The part: a seat for a vertical guide rail on a welded mast post. The post is a hollow section with a 60 mm wide face and a 5 mm wall; expect it to bow in welding.

The rail is a size 30: 28 wide, 26 high, 2,060 long. It has 26 counterbored holes for M8 x 25 screws, the first 30 mm from the end and the rest at 80. The screws stand 11 mm out of its base. Each rail gets two equal seats, one above the other, so one seat serves thirteen holes. The blocks on the rail are 59 wide low down, and their underside passes 6 mm above the rail's base.

A loaded arm hangs on the blocks. One block can pull about 7 kN straight off the rail or press as much onto it. Both rails of a mast must end up parallel and in one plane. Yearly need: 240.

Two rails in one plane on posts that bow means machining after welding, in one set-up for both rails. So the pad is S235 flat bar, sawn to length and welded on; the gantry mill then cuts seat, shoulder and threads.

Thirteen holes at 80 with 30 mm beyond the last ones make it 1,020 long. That leaves 20 mm between the two pads of a rail.

It is 40 wide, 6 mm more than the rail on each side, and 12 thick at the seat. The screws reach in 11 mm, so all their thread is in the pad; the tap may run on into the post's wall.

One edge keeps a shoulder 6 wide and 4 high. The rail is pressed against it, which sets its direction. The blocks pass 6 mm above the seat and overhang the shoulder, so 4 mm leaves them 2 mm clear.

The model, in OpenSCAD:

```openscad
// Lift pad.

$fn = 96;

eps = 0.01;

// rail size 30
RAIL_W = 28;
RAIL_PITCH = 80;
RAIL_SCREW = 8;

// the rails' seats and datum shoulders are milled and tapped once the pads are welded on
PAD_W = 40;
PAD_T = 12;
SHOULDER = 4;
PAD_END = 30;
LIFT_PADS = 13;

// A pad along x with a datum shoulder at that y. Its holes run on into the tube's wall.
module seat(w, t, length, tap, xs, shoulder) {
    difference() {
        union() {
            translate([0, -w / 2, 0])
                cube([length, w, t]);
            translate([0, -w / 2, 0])
                cube([length, shoulder + w / 2, t + SHOULDER]);
        }
        for (x = xs)
            translate([x, 0, -eps])
                cylinder(d = tap, h = t + 2 * eps);
    }
}

module rail_seat(w, t, count) {
    xs = [for (k = [0 : count - 1]) PAD_END + k * RAIL_PITCH];
    seat(w, t, xs[count - 1] + PAD_END, RAIL_SCREW, xs, -RAIL_W / 2);
}

rail_seat(PAD_W, PAD_T, LIFT_PADS);
```
